- Holds the headlamp of a drone in its nose and leads the LED's 3.5 W of heat backward.
- Datum: the plane 0.25 mm ahead of the nose's outer face, on the lamp's axis; forward is positive.
- Nose: a 24.4 mm hole, with a 30.6 mm recess round it for an O-ring 24 x 2.5 mm, its floor at -2. The ring must be squeezed about 20%.
- Heat sink: flat face at -8, with two M2 threads 12.8 mm apart that also hold the LED board.
- LED board 16 mm across and 1.6 thick; a lens 15.2 mm across and 9.4 high on it. Two thin cores leave 6.6 mm below the axis.
- Bezel: M20 x 1, shank 6.5 mm long, its rim seating at +4.5, its window's back at +5.4.
- Air to 30 °C, dripping water; the plastic nose stands about 90 °C.
- 60 a year.

Heat has to cross this part, so it is aluminium, turned from bar.

The floor is 2 mm thick, which keeps the lens 0.4 mm behind the window. Across it, 3.5 W x 0.002 m / (160 W/mK x 0.00017 m²) loses only 0.3 K. Two 2.4 mm holes let the board's screws reach the sink, so the same screws clamp board, housing and sink together. A 5 mm hole passes the cores.

The body is 24 mm across, for 0.2 mm of play in the nose. A 36 mm flange covers the O-ring's recess and presses the 2.5 mm cord into 2 mm. The flange stays 0.25 mm off the nose, so the back always seats on the heat sink, metal to metal.

In front, a 19 mm bore takes board and lens. The M20 thread is 7.5 mm long, 1 mm more than the bezel's shank, so the bezel seats on the lip.

The model, in OpenSCAD:

```openscad
// Lamp housing.

$fn = 96;

CLEAR_2 = 2.4;  // clearance hole
LAMP_D = 36;
LAMP_BARREL_D = 25;
LAMP_LIP = 4.5;
LAMP_BODY_D = 24;
LAMP_BACK = -8;
LAMP_FLOOR = -6;
LAMP_BORE = 19;
LAMP_THREAD_D = 20;
LAMP_THREAD_L = 7.5;
LAMP_SCREW_R = 6.4;
LAMP_LEAD_R = 6.6;
LAMP_LEAD_D = 5;

eps = 0.01;

module hole(d, start, end) {
    translate([0, 0, start])
        cylinder(d = d, h = end - start);
}

// The front from the lip to the rim, and the back from the floor to the rim.
module lamp_housing_profile() {
    rim = LAMP_D / 2;
    barrel = LAMP_BARREL_D / 2;
    body = LAMP_BODY_D / 2;

    polygon([
        [0, LAMP_LIP],
        [barrel - 0.5, LAMP_LIP],
        [barrel, LAMP_LIP - 0.5],
        [barrel, 2],
        [rim - 1.5, 2],
        [rim, 1],
        [rim, 0],
        [body, 0],
        [body, LAMP_BACK + 0.5],
        [body - 0.5, LAMP_BACK],
        [0, LAMP_BACK]
    ]);
}

module lamp_housing() {
    difference() {
        rotate_extrude()
            lamp_housing_profile();

        hole(LAMP_BORE, LAMP_FLOOR, LAMP_LIP + eps);
        hole(LAMP_THREAD_D, LAMP_LIP - LAMP_THREAD_L, LAMP_LIP + eps);

        for (angle = [0, 180])
            rotate([0, 0, angle])
                translate([LAMP_SCREW_R, 0, 0])
                    hole(CLEAR_2, LAMP_BACK - eps, LAMP_FLOOR + eps);

        translate([0, -LAMP_LEAD_R, 0])
            hole(LAMP_LEAD_D, LAMP_BACK - eps, LAMP_FLOOR + eps);
    }
}

lamp_housing();
```
